An electric actuator lifts a robot's scrubbing head by this piece, yet must leave the head free to follow the floor at work. Heights are from the top of the head's 3 mm steel bracket, to which the piece is fixed for good.

- The actuator's rod is 10 mm in diameter and ends in a 5 mm cross pin, with 15.2 mm between the pin's head and its clip.
- When lifting starts, the pin is at 24 mm. At work it rests at 20 mm, and the head must be able to sink 4 mm and rise 9 mm round it.
- A coil spring round the rod, 17 mm outside with 1.1 mm wire, presses the head down with about 10 N. Its lower end is at 31 mm.
- Lifting force up to 300 N.
- Splashed with dirty water; 2,000 a year.

The free travel is 4 + 9 = 13 mm, so the pin needs a slot and not a hole. I bend a U from 2 mm S235, cut by laser, weld its foot to the bracket and coat it with that assembly.

The cheeks are 11 mm apart, which gives the 10 mm rod 0.5 mm a side. Over both cheeks the U is 15 mm, just inside the pin's 15.2 mm grip.

The slots are 5.2 mm wide, and the pin's centre can run from 11 to 24 mm. Their upper end lifts the head, and also stops it from sinking further at work.

The cheeks end at 31 mm, and the spring rests on their edges at four places, so it needs no cup. That leaves 4.4 mm of steel above each slot. At 300 N each cheek carries 150 N, and the pin's pressure is 150 / (5 × 2) = 15 MPa. The U is 20 mm wide. Its bends have an outer radius of 5 mm, so only 5 × 20 mm of the foot lies flat on the bracket, and a 20 mm weld fills the groove under each bend. With a 2 mm throat, the two welds see 300 / (2 × 20 × 2) = 3.8 MPa.

CAD program (CadQuery, mm):

```python
"""Float clevis."""

import cadquery as cq

SHEET = 2
BEND_R = 3
LIFT = 21
PIN_D = 5
SLOT_FOOT = 11
STROKES = (25, 30)
SINKS, RISE = tuple(stroke - LIFT for stroke in STROKES), 9  # at work, with its rod right out, a tool follows the floor so far down and up
LOW_PIN = tuple(SLOT_FOOT + sink + RISE for sink in SINKS)
CLEVIS_GAP = 11
OVER_PIN = 7


def clevis(pin, top, slot):
    half = CLEVIS_GAP / 2 + SHEET
    gap = (
        cq.Workplane("XY", origin=(0, 0, SHEET))
        .box(20, CLEVIS_GAP, top - SHEET, centered=(True, True, False))
        .edges("|X and <Z")
        .fillet(BEND_R)
    )
    pin_slot = (
        cq.Workplane("XZ")
        .center(0, pin - slot / 2)
        .slot2D(slot + PIN_D + 0.2, PIN_D + 0.2, 90)
        .extrude(half, both=True)
    )
    return (
        cq.Workplane("XY")
        .box(20, 2 * half, top, centered=(True, True, False))
        .edges("|X and <Z")
        .fillet(BEND_R + SHEET)
        .cut(gap)
        .cut(pin_slot)
    )


k = 0

result = clevis(LOW_PIN[k], LOW_PIN[k] + OVER_PIN, SINKS[k] + RISE)
```
